- This is the pivot of a swinging end-stop lever on the base of a 200 kg palletizing robot.
- The base, an iron casting, has a bore of Ø54, 50 deep and open below into the casting's hollow. Its face is the datum.
- The lever lies on that face. It is 44 high and 80 wide, has a Ø58 bore and must swing freely by 24° each way.
- The lever must not lift off.
- The turntable sweeps past 96 above the face.
- In a crash the lever is hit with 77 kN, on a post that it carries, 67 to 91 above the face. A wall of the base shares this, but allow for all of it on the pin, sideways, at the middle of that height, 79.
- Dusty halls, no regular greasing.
- Needed: 150 a year.

77 kN at 79 above the base bends the pin with 6.1 kN m where it enters the casting. At Ø54 that is about 390 MPa. Quenched and tempered 42CrMo4 of this size yields at about 650 MPa, so it carries this with a margin of 1.6.

The pin is turned in one chucking, so its three diameters run true, and the head is then faced.

The lower 48 mm is Ø54.05, a press fit that needs no screw and stops 2 short of the bore's bottom. The journal is Ø57.85, which gives the lever 0.15 of play. It is 44.5 long for a lever of 44, so the head cannot clamp the lever.

The head is Ø66 and 13.5 thick. It overlaps the lever's bore by about 3 all round to hold it down, and its top is 58 above the base, well under the turntable.

The model, in OpenSCAD:

```openscad
// Stop pin.

$fn = 96;

PRESS = 0.05;
LEVER_HEIGHT = 44;
LEVER_BORE = 58;
STOP_SEAT = 54;
chamfer = 0.8;

// (diameter, length) of each step, upward from z
z = -48;
seat = [STOP_SEAT + PRESS, 48];
journal = [LEVER_BORE - 0.15, LEVER_HEIGHT + 0.5];
head = [66, 13.5];

journal_z = z + seat[1];
head_z = journal_z + journal[1];
top = head_z + head[1];

// The (radius, z) corners of the outside, with the chamfers of their edges.
rotate_extrude()
    polygon([
        [0, z],
        [seat[0] / 2 - chamfer, z],
        [seat[0] / 2, z + chamfer],
        [seat[0] / 2, journal_z],
        [journal[0] / 2 - chamfer, journal_z],
        [journal[0] / 2, journal_z + chamfer],
        [journal[0] / 2, head_z],
        [head[0] / 2 - chamfer, head_z],
        [head[0] / 2, head_z + chamfer],
        [head[0] / 2, top - chamfer],
        [head[0] / 2 - chamfer, top],
        [0, top]
    ]);
```
